At the front of a pool cleaner the track turns this wheel at 50 rpm, and the wheel passes about 0.1 N m on to a scrubbing brush through an 8 mm shaft. From the wheel's inner face outward, the shaft reaches from 0 to 24.5 with a flat 3 mm off its centre and an M3 thread in its end, and its bearing ends 0.3 mm inside that face; the track pulls with 60 N at 20.4, wraps at 22 pitches of 10 mm taken 1.4 above its inner surface, and has teeth 3.2 high, 3.6 wide at the foot, from 2.4 to 38.4. A guide ring with a spigot 54.7 across and 3 long seats at 38.8, a cap's four outward hooks, 6 wide at 21.5 mm radius, catch at 24, and 60,000 wheels a year work in chlorinated water.

The wheel is moulded in acetal, which wears well against the track in water. Twenty-two grooves, 6 mm wide at the mouth and 3.7 deep, take the track's teeth with room to spare. A 2 mm flange guides them on the inner side.

A 3 mm web lies at 24 to 27 mm, where the hooks catch through four windows. The hub, 14 mm across, runs back from it to the inner face, so the shaft is held over 24.5 mm. The D-shaped bore is close at its deep end, 8.04 mm, and opens toward the mouth with the draft. A 2.5 mm floor takes the screw into the shaft's end.

Four 1.8 mm ribs join hub and rim against the track's pull. The rim keeps about 2.1 mm under the grooves.

The part in CadQuery (millimetres):

```python
"""Front wheel."""

import math
import cadquery as cq

draft = 0.7
track_pitch = 10
front_teeth = 22
track_base = 2.8
front_r = front_teeth * track_pitch / math.tau - track_base / 2  # the wheel's lands
wheel_width = 38.8
wheel_web = (24, 27)
front_root = 29.9
wheel_flange = 2
front_hook_r = 21.5
shaft_d = 8
shaft_flat = 3
hub_floor = 2.5


def tan(degrees):
    return math.tan(math.radians(degrees))


def polar(r, degrees):
    return r * math.cos(math.radians(degrees)), r * math.sin(math.radians(degrees))


def cone(d, z0, z1, angle=draft):
    """A round boss or pin of diameter d at z0, narrowing toward z1; with a negative angle it widens."""
    h = abs(z1 - z0)
    solid = cq.Solid.makeCone(d / 2, d / 2 - h * tan(angle), h, cq.Vector(0, 0, z0), cq.Vector(0, 0, z1 - z0))
    return cq.Workplane(obj=solid)


def d_shape(d, z0, z1):
    """A drafted bore of diameter d at z1, with the shafts' flat toward +x."""
    d += 2 * (z1 - z0) * tan(0.55)
    flat = shaft_flat + (d - shaft_d) / 2
    half = math.sqrt(d * d / 4 - flat * flat)
    return (
        cq.Workplane("XY", origin=(0, 0, z0))
        .moveTo(flat, half)
        .threePointArc((-d / 2, 0), (flat, -half))
        .close()
        .extrude(z1 - z0, taper=0.55)
    )


def sprocket_ring(r, root, count, start, shrink, z):
    """A wheel's outline: lands that carry the track and grooves for its teeth."""
    tip, root, step, points = r - shrink, root - shrink, 360 / count, []

    def half(width, radius):
        return math.degrees((width / 2 + shrink) / radius)

    for k in range(count):
        a = start + k * step
        points += [
            polar(tip, a - half(6, tip)),
            polar(root, a - half(4.6, root)),
            polar(root, a + half(4.6, root)),
            polar(tip, a + half(6, tip)),
        ]
    return cq.Wire.makePolygon([cq.Vector(x, y, z) for x, y in points], close=True)


def flange_d(r):
    return 2 * r + 0.6


def sprocket(r, root, count, start):
    """With the inner flange, which stands as high as the lands and guides the track by its teeth."""
    rings = [
        sprocket_ring(r, root, count, start, (z - wheel_width / 2) * tan(0.55), z)
        for z in (wheel_flange, wheel_width)
    ]
    toothed = cq.Workplane(obj=cq.Solid.makeLoft(rings, True))
    return toothed.union(cone(flange_d(r), 0, wheel_flange))


low, high = wheel_web
wheel = (
    sprocket(front_r, front_root, front_teeth, 180 / front_teeth)
    .cut(cone(55, low, -1, -draft))
    .cut(cone(54.8, high, wheel_width + 1, -draft))
)

# Hub with a flat, ribs, and windows for the cap's hooks
ribs = (
    cq.Workplane(cq.Plane(origin=(0, 0, low + 1), xDir=(1, 0, 0), normal=(0, 0, -1)))
    .polarArray((5.5 + 28.4) / 2, 45, 360, 4)
    .rect(28.4 - 5.5, 1.8)
    .extrude(low + 1 - 4, taper=draft)
)
windows = (
    cq.Workplane("XY", origin=(0, 0, low - 1))
    .polarArray((15 + front_hook_r + 0.2) / 2, 0, 360, 4)
    .rect(front_hook_r + 0.2 - 15, 10)
    .extrude(high - low + 2)
    .edges("|Z")
    .fillet(1)
)
screw_hole = cq.Workplane("XY").circle(3.4 / 2).extrude(high + 1)

result = (
    wheel.union(cone(14, low + 1, 0))
    .union(ribs)
    .cut(d_shape(shaft_d + 0.04, -1, high - hub_floor))
    .cut(screw_hole)
    .cut(windows)
)
```
